- Keeps the end of a suspension coil spring in its place on a flat steel plate. One is needed at each end of each spring.
- Datum: the spring's axis on the plate's surface.
- Spring: 56 mm inside diameter, 10 mm wire, ends closed and ground. It stands on the plate itself.
- The plate has an M8 thread on the axis; at least 17 mm of screw length fits in.
- Spring force: 1.2 to 3.8 kN, so the spring never comes loose. As the suspension moves, the two plates tilt by up to 4° and shift by up to 12 mm against each other, which pushes the end coils sideways.
- Dry hall, some dust from the floor.
- 480 a year.

The spring presses on the plate, so this part only has to stop the end coil from wandering. A disc inside the coil does that.

Its diameter is 54 mm, 1 mm less than the coil all round, so the spring drops over it without force. It is 8 mm thick, less than the 10 mm wire; it therefore guides the closed end coil and doesn't rub on the working coils when the plates tilt.

One countersunk M8 × 25 screw holds it. The cone of the head centres the disc on the thread, which a plain clearance hole would not. With 8 mm in the disc, 17 mm of the screw reaches into the plate.

The discs are laser-cut from S235 and countersunk, then tumbled to take off the sharp edge beside the wire, and zinc plated.

The part in build123d (millimetres):

```python
"""Spring seat."""

from build123d import *

SPRING_D = 76
SPRING_WIRE = 10
WASHER_T = 8
CLEAR = {3: 3.4, 4: 4.5, 5: 5.5, 6: 6.6, 8: 9, 10: 11, 12: 13.5, 16: 17.5, 20: 22}  # ISO 273 clearance holes
MIDDLE = [(0, 0)]


def bosses(d, z0, z1, places=MIDDLE, on=Plane.XY, mode=Mode.ADD):
    with Locations(*[on.location * Pos(x, y, (z0 + z1) / 2) for x, y in places]):
        Cylinder(d / 2, abs(z1 - z0), mode=mode)


def sink_d(size):
    """The countersink for an ISO 10642 head."""
    return 2.24 * size + 0.2


def countersunk(size, top, places=MIDDLE):
    with Locations(*[(x, y, top) for x, y in places]):
        CounterSinkHole(CLEAR[size] / 2, sink_d(size) / 2, counter_sink_angle=90)


d = SPRING_D - 2 * SPRING_WIRE - 2

with BuildPart() as washer:
    bosses(d, 0, WASHER_T)
    countersunk(8, WASHER_T)

result = washer.part
```
